- Job: tie together the tops of four arm clamps in the body of a spraying drone.
- Datum: the body's centre, on the level of the clamp tops.
- Clamps: one on each diagonal, 106 to 156 mm out, each with a 12 mm wide top rail. Each rail has M4 threads at 113, 125, 137 and 149 mm.
- Load: a rotor lifting 156 N at 708 mm pushes each clamp top inward with 1.5 kN. All four act at once.
- Each clamp's two pinch screws, at 118 and 144 mm out and 24.5 mm to one side, are driven from above and should stay reachable.
- A 48 × 70 mm flight controller in the middle, below, must lift out with the arms in place.
- Room: the housing's wall is 159 mm out on the diagonals.
- Dry, enclosed space. 2,000 a year.

The clamps push inward, so the part works as a compression ring with its middle free. I make it a 188 mm square frame with a 116 mm opening, through which the flight controller comes out. Four 24 mm wide tabs run out along the diagonals over the clamp rails, each with four 4.5 mm holes.

Each side of the frame is 36 mm wide and carries 1,500 / √2 = 1,060 N. In 2 mm sheet that is 15 MPa, so buckling decides the thickness. With its ends held by the clamp screws, 160 mm apart, a side buckles at about 2.5 kN.

The frame's edge stops short of the pinch screws, which stay reachable. The flat 6061-T6 blank is shaped by laser, so it needs no tool. Outer corners are rounded to 5 mm and the opening's to 20 mm.

The model, in build123d:

```python
"""Upper plate."""

from functools import cache
from build123d import *

FOOT = (Align.CENTER, Align.CENTER, Align.MIN)
CLEAR = {3: 3.4, 4: 4.5, 5: 5.5, 6: 6.6}
ARM_Z = 500
ARM_ANGLES = (225, 315, 45, 135)  # front left, front right, rear right, rear left
PLATE_T = 2
CLAMP_X = 106
CLAMP_LENGTH = 50
RAIL_XS = range(113, 150, 12)
DECK_HALF, DECK_TAB, HATCH_HALF, HATCH_R = 94, 24, 58, 20


def spot(place, *point):
    return tuple((place * Pos(*point)).position)


ARMS = [Pos(0, 0, ARM_Z) * Rot(0, 0, angle) for angle in ARM_ANGLES]
CLAMP_HOLES = [spot(arm, x, 0, 0)[:2] for arm in ARMS for x in RAIL_XS]
UPPER_HOLES = {CLEAR[4]: CLAMP_HOLES}


def plate(face, holes, thickness=PLATE_T):
    with BuildPart() as part:
        extrude(face, thickness)
        for d, places in holes.items():
            with Locations(*places):
                Cylinder(d / 2, thickness, align=FOOT, mode=Mode.SUBTRACT)
    return part.part


@cache
def make_upper_plate():
    """A square frame that holds the four root clamps apart against the arms' lift."""
    with BuildSketch() as frame:
        Rectangle(2 * DECK_HALF, 2 * DECK_HALF)
        for angle in ARM_ANGLES[:2]:
            Rectangle(2 * (CLAMP_X + CLAMP_LENGTH), DECK_TAB, rotation=angle)
        fillet(frame.vertices(), 5)
        RectangleRounded(2 * HATCH_HALF, 2 * HATCH_HALF, HATCH_R, mode=Mode.SUBTRACT)
    return plate(frame.face(), UPPER_HOLES)


result = make_upper_plate()
```
